- Stands on a track beam and holds running gear out over the track's middle. One part should serve all eight places.
- Datum: the beam's top face, 31.75 mm wide, with a 6 mm drain hole under each post.
- At six places a 31.75 mm square hollow arm butts on the outer face, its axis 72 mm up. The arm must vent into the post.
- At two places a roller's axle sits 79.3 mm up, on a 14.9 mm pilot 2.5 mm deep. An M8 screw holds it from the inner side, through a 14.9 mm sleeve.
- Worst load: when a track jams, the tensioner pushes an arm forward, along the beam, with 6.4 kN, 72 mm up and 68 mm outboard of the post's axis.
- The track passes overhead; stay below 115 mm.
- A pressed-in plastic plug closes the top. It reaches 7 mm into the bore and stands 2.5 mm proud.
- Salt water and mud. 800 a year.

The jam load bends and twists the post at once: 6.4 kN x 72 mm = 460 N m at the foot, and 6.4 kN x 68 mm = 435 N m of torsion. In 31.75 mm square tube with a 1.6 mm wall, the combined stress is about 370 MPa, so S355 would yield. A 3 mm wall brings it down to about 220 MPa.

The outside size matches both the beam's top and the arms, so every tube is simply sawn square. Two seams of each joint then run along a rounded edge, of 4 mm radius on the beam and 3.5 mm on the post; the weld must fill these flare grooves flush. The tube is sawn to 95.2 mm.

A single 15 mm cross hole, 79.3 mm up, lets one part serve everywhere. It locates the roller's pilot and sleeve, and behind an arm it opens into the arm's bore as a vent. It lies near the top, where the arm's thrust bends the post least. The open lower end drains through the beam.

CAD program (CadQuery, mm):

```python
"""Post."""

import math
import cadquery as cq

WHEEL_R = 71
IDLER, SPROCKET = (-519, 238), (502, 257)
ROLLER_Y = 186
ROLLER_R = 52
TOP_SLOPE = math.atan2(SPROCKET[1] - IDLER[1], SPROCKET[0] - IDLER[0])
TOP_RUN = IDLER[1] - IDLER[0] * math.tan(TOP_SLOPE) + WHEEL_R / math.cos(TOP_SLOPE)  # height of the track's upper run above the ground, at its inner face and the vehicle's y = 0
ROLLER_Z = TOP_RUN + ROLLER_Y * math.tan(TOP_SLOPE) - ROLLER_R / math.cos(TOP_SLOPE)
TUBE, THICK_WALL, TUBE_R = 31.75, 3, 3.5
CLEARANCE = 140
BEAM_H = 50.8
DECK = CLEARANCE + BEAM_H
POST_TOP = 286


def rounded_bar(w, r, length):
    return cq.Workplane("XY").rect(w, w).extrude(length).edges("|Z").fillet(r)


post = rounded_bar(TUBE, TUBE_R, POST_TOP - DECK).cut(
    rounded_bar(TUBE - 2 * THICK_WALL, TUBE_R - THICK_WALL, POST_TOP - DECK)
)
axle_hole = cq.Workplane("YZ").center(0, ROLLER_Z - DECK).circle(15 / 2).extrude(TUBE, both=True)

result = post.cut(axle_hole)  # takes the roller's axle, or vents an arm
```
